A robot's arm turns on a round pedestal on top of the hull. The deck there is only 3 mm sheet, so the arm's load must reach the hull's two upright walls. Datum: the turret axis and the deck's top.

- Walls: 6 mm thick, running fore and aft under the deck, with centres 52 mm to each side. Their top edges can be drilled and tapped.
- Pedestal: a ring of 110 mm outside and 92.6 mm inside, standing on this part. Its foot has eight M4 threads on a 101 mm circle at ±25°, ±60°, ±120° and ±155°, and two 4 mm pin holes at 0° and 180°.
- The turret's drive, 92 mm across, hangs down through the part.
- Moving belts pass 60 mm to each side. Other fittings begin 76 mm ahead and 86 mm behind. The one ahead is a cable tray, fitted later, whose side walls also run over this part, 12 mm above the deck.
- Loads: 200 N m peak, tilting or turning.
- 2 a year.

The part has to bridge 104 mm between two thin wall edges, around a 92 mm drive. A flat plate does this, cut by laser from 8 mm 6061 aluminium. Its screw and pin holes are drilled, since a laser leaves such narrow holes rough and tapered in 8 mm plate. It is 150 × 116 mm, which leaves 2 mm to each belt, and has a 92.8 mm hole for the drive.

A 6 mm edge suits only small screws, so I use many: six M3 above each wall. A 200 N m sideways tilt gives 200 / 0.104 = 1,920 N on one row, or 320 N a screw.

The screws sit 38, 53 and 68 mm fore and aft of the axis. The nearest is 64 mm from the centre, so its head clears the 110 mm pedestal and can be tightened with the pedestal in place.

The pedestal's eight M4 screws come up from below. Two 4 mm pins on the 101 mm circle take the turning load, about 2 kN each.

The model, in FreeCAD:

```python
"""Pedestal base."""

import math

import FreeCAD as App
import Part
from FreeCAD import Vector

WALL_T = 6
CHANNEL_W = 110
WALL_OUT = CHANNEL_W / 2
PEDESTAL_PCD = 101
PEDESTAL_ANGLES = (25, 60, 120, 155)
BASE, BASE_XS = (150, 116, 8), (38, 53, 68)  # the pedestal's base bridges the inner walls, and is screwed into their edges
LARGE_OD = 92
CLEARANCE = {3: 3.4, 4: 4.5}


def both(half, middle=0):
    return (middle - half, middle + half)


def polar(r, degrees):
    return (r * math.cos(math.radians(degrees)), r * math.sin(math.radians(degrees)))


def holes(d, points):
    return [Part.makeCylinder(d / 2, BASE[2] + 2, Vector(x, y, -1)) for x, y in points]


WALL_YS = both(WALL_OUT - WALL_T / 2)
PEDESTAL_POINTS = [polar(PEDESTAL_PCD / 2, s * angle) for s in (-1, 1) for angle in PEDESTAL_ANGLES]
BASE_SCREWS = holes(CLEARANCE[3], [(s * x, y) for s in (-1, 1) for x in BASE_XS for y in WALL_YS])
BASE_PINS = holes(4, [(x, 0) for x in both(PEDESTAL_PCD / 2)])
BASE_HOLES = BASE_SCREWS + BASE_PINS + holes(CLEARANCE[4], PEDESTAL_POINTS)

base = Part.makeBox(*BASE, Vector(-BASE[0] / 2, -BASE[1] / 2, 0))
corners = [e for e in base.Edges if abs(e.CenterOfMass.z - BASE[2] / 2) < 1e-6]
base = base.makeFillet(4, corners)
base = base.cut(holes(LARGE_OD + 2 * 0.4, [(0, 0)]) + BASE_HOLES)

result = base
Part.show(result)
```
